The largest barrier of a marble labyrinth's tilting board; it borders the start lane.

- Border lines to close, in mm from the stem's lower end: stem (0, 0) to (0, 106.5); branches (0, 64) to (18.5, 64) and (0, 35.5) to (46.5, 35.5); arm (0, 83.5) to (-69, 83.5) to (-69, 61).
- The board's raised rim has its inner face at y = 109.5. The ball must not slip between rim and stem.
- Board: 3 mm plywood, clear below, with 2.7 mm through holes at (0, 0) and (-69, 61).
- Trap holes of 13.5 mm have their centres 11.5 mm or more from every line.
- Ball: steel, 12 mm, 7 g, up to about 0.6 m/s.
- 20 a year, for dry rooms.

The borders form a stem with three branches. Made as five straight bars they would need ten pegs and leave joints at the branches for the ball to knock on. One piece closes them all and needs two pegs.

A branched shape at 20 a year suits resin printing, pegs down, so that the playing side carries no support marks. All limbs are 5 mm wide, which leaves at least 2.25 mm of board beside a trap hole. They are 6.5 mm high, above the centre of the 12 mm ball, with 2.2 mm rounds along the top. The ball meets the round, 1.2 mm below its own centre, so a blow also lifts it. Even if it grips there and rolls on up, at 0.6 m/s it rises about 5 mm, and it would need 6.5 mm to get over.

Each limb ends in a half circle 2.5 mm past its line. The stem therefore stops 0.5 mm short of the rim, which a ball cannot pass and a small printing error can use up.

The pegs, 2.5 mm thick and 2.8 mm long, stand at the two given holes. These are 92 mm apart, so they also fix the angle. The other ends are held by glue under the limbs. A print this long may warp, so it is pressed flat while the glue sets.

The part in build123d (millimetres):

```python
"""Maze spine. Its origin is the stem's lower end, on the board's top; SHAPES and START_Y are measured from the middle of the board."""

from build123d import *

LEAD_IN = 0.3
LANE = 23
WALL_W, WALL_H, WALL_R = 5, 6.5, 2.2
PEG_D = 2.5
PEG_L = 2.8
START_Y = 89                                # the wall along the first lane
SHAPES = {"spine": [[(LANE, 5.5), (LANE, 112)], [(LANE, 69.5), (41.5, 69.5)], [(LANE, 41), (69.5, 41)], [(LANE, START_Y), (-2 * LANE, START_Y), (-2 * LANE, 66.5)]],
          "back step": [[(-LANE, 70.5), (-LANE, 42), (-2 * LANE, 42), (-2 * LANE, 28)]],
          "front step": [[(2 * LANE, -24.5), (2 * LANE, -41), (3 * LANE, -41), (3 * LANE, -89.5)]],
          "back left corner": [[(-4 * LANE, 60.5), (-4 * LANE, 23), (-121.5, 23)]],
          "front left corner": [[(-121.5, -36), (-4 * LANE, -36), (-4 * LANE, -91.5)]],
          "middle corner": [[(-LANE, 15.5), (-LANE, -35), (0.5, -35)]],
          "front corner": [[(-2 * LANE, -90.5), (-2 * LANE, -56.5), (-22.5, -56.5)]],
          "finish corner": [[(5 * LANE, 32.5), (5 * LANE, -12.5), (134.5, -12.5)]],
          "tee": [[(3 * LANE, 19.5), (3 * LANE, -18.5)], [(3 * LANE, -6.5), (45.5, -6.5)]],
          "hook": [[(3 * LANE, 62), (3 * LANE, 76), (4 * LANE, 76), (4 * LANE, 10.5)]]}
UNDER_Z = (Align.CENTER, Align.CENTER, Align.MAX)


def maze_wall(runs, origin=(0, 0)):
    """A round-topped wall along centre lines, with pegs under the first run's first point and the last run's last point."""
    runs = [[Vector(*p) - Vector(*origin) for p in run] for run in runs]
    with BuildPart() as wall:
        with BuildSketch():
            for run in runs:
                for a, b in zip(run, run[1:]):
                    SlotCenterPoint((a + b) / 2, b, WALL_W)
        extrude(amount=WALL_H)
        fillet(wall.edges().group_by(Axis.Z)[-1], WALL_R)
        with Locations(runs[0][0], runs[-1][-1]):
            Cylinder(PEG_D / 2, PEG_L, align=UNDER_Z)
        chamfer(wall.edges().group_by(Axis.Z)[0], LEAD_IN)
    return wall.part


name = "spine"

result = maze_wall(SHAPES[name], SHAPES[name][0][0])
```
